- Takes the threaded stud of a levelling foot under the steel deck of a robot station.
- Stud: M16, pitch 2 mm; its end is 138 mm above the foot's underside. It turns from below, and its end may pass up through an Ø18 hole in the deck.
- Deck: 8 mm steel, underside 112 mm above the floor. A locknut 14.8 mm high is tightened from below.
- Load: up to 4 kN down on one foot, the whole station's weight, with sideways jolts as the robot arm stops.
- The station is levelled on site, on an uneven concrete floor.
- Needed: 800 a year, four per station.

The deck alone would give the stud four turns of thread and let it lean under every jolt. A boss 35 mm long, a little over twice the stud's diameter, guides it instead. It ends 77 mm above the floor, which leaves room for the locknut and for a spanner on the foot.

The outside is Ø32, twice the thread. That leaves an 8 mm wall, a flat ring for the locknut and an edge for the weld round the top. In compression, 4 kN over π/4 × (32² − 16²) = 603 mm² is under 7 MPa, so guidance sets the size and not strength.

It is turned from S235 round bar and threaded right through, so the stud can rise into the deck's hole. S235 welds to the deck without trouble. The thread is masked for powder coating.

The part in build123d (millimetres):

```python
"""Foot boss. z = 0 is its lower end, 77 above the floor; its upper end is welded to the deck."""

from build123d import *

def outline(*corners, on=Plane.XY):
    """A face through the corners; a third number chamfers that corner."""
    points = []
    for k, corner in enumerate(corners):
        here = Vector(*corner[:2])
        points += [here + (Vector(*corners[n % len(corners)][:2]) - here).normalized() * corner[2] for n in (k - 1, k + 1)] if len(corner) > 2 else [here]
    return on * Face(Wire.make_polygon(points))


def turn(*corners, at=Plane.XY, mode=Mode.ADD):
    """Revolves the half section (radius, z) about the z axis of at."""
    revolve(at.location * outline(*corners, on=Plane.XZ), Axis(at.origin, at.z_dir), mode=mode)


FOOT_BOSS = (16, 35)


def make_foot_boss(d, height):
    with BuildPart() as boss:
        turn((d / 2, 0), (d, 0, 0.5), (d, height), (d / 2, height))
    return boss.part


result = make_foot_boss(*FOOT_BOSS)
```
